In the nose of an unmanned survey aircraft, a satellite receiver must look over the battery packs to the sky. An airspeed sensor shares its support. Heights are from the top of the plywood tray; the datum axis is the receiver's.

- Receiver: 50 mm across, 40 g, underside at 114 mm. Its lead leaves downward, 15 mm to the left of the axis.
- Airspeed sensor: 24 mm wide, 20 mm long, 10 g, underside at 64 mm, with its middle 21 mm ahead of the axis.
- The tray is flat and gives room for a foot 50 mm across.
- The packs behind reach a height of 80 mm.
- Hard landings give 9.2 g.
- The support must not disturb the receiver's compass.
- 100 aircraft a year, one in each.

A compass nearby rules out steel, and two seats at different heights would take several pieces if cut from sheet. Printed in PA12, it is one piece without tooling.

The column is a tube, 14 mm outside with 1.2 mm walls. Its bore runs right through, so loose powder falls out. A round plate 46 mm across and 2 mm thick at each end gives area for bonding to the tray and the receiver. At the foot a cone widens the column to 28 mm over 16 mm of height, where the bending is greatest.

Even if the 9.2 g acted sideways, the receiver would push with 3.6 N. On a 114 mm lever that is 0.41 N·m, or 3 MPa in the tube.

The sensor sits on a shelf 3 mm thick and as wide as its case, reaching forward from the column. An 8 mm hole through the top plate, 15 mm off the axis, lets the receiver's lead down.

The part in CadQuery (millimetres):

```python
"""Aerial stand. Lifts the front satellite receiver over the packs, and carries the airspeed sensor.

x runs to the left, y aft from the aircraft's nose tip, z up from the floor.
The tray's top is at z = 206, and the receiver's axis at x = 0, y = 215.
"""

import cadquery as cq

THICK_PLY = 4
PRINT_WALL = 1.2
TRAY_Z = 202
FRONT_AERIAL = (215, 320)
AERIAL_SEAT_D, AERIAL_T, STAND_D, AERIAL_LEAD_X = 46, 2, 14, 15
AIRSPEED, AIRSPEED_Y, AIRSPEED_Z = (24, 20, 14), 194, 270  # above the pitot probe in the aircraft's nose, so that the sensor's hoses drain forward


(y, top), foot = FRONT_AERIAL, TRAY_Z + THICK_PLY
shelf_y = AIRSPEED_Y - AIRSPEED[1] / 2

base = cq.Workplane("XY", origin=(0, y, foot)).circle(AERIAL_SEAT_D / 2).extrude(AERIAL_T)
seat = cq.Workplane("XY", origin=(0, y, top - AERIAL_T)).circle(AERIAL_SEAT_D / 2).extrude(AERIAL_T)
cone = cq.Workplane(obj=cq.Solid.makeCone(STAND_D, STAND_D / 2, 16, pnt=cq.Vector(0, y, foot)))
post = cq.Workplane("XY", origin=(0, y, foot)).circle(STAND_D / 2).extrude(top - foot)
shelf = cq.Workplane("XY", origin=(0, shelf_y, AIRSPEED_Z - 3)).box(
    AIRSPEED[0], y - shelf_y, 3, centered=(True, False, False)
)

stand = (
    post.union(cone)
    .union(base)
    .union(seat)
    .union(shelf)
    .faces(">Z")
    .workplane(origin=(0, y, top))
    .hole(STAND_D - 2 * PRINT_WALL)
    .faces(">Z")
    .workplane(origin=(AERIAL_LEAD_X, y, top))
    .hole(8, AERIAL_T)
)

result = stand
```
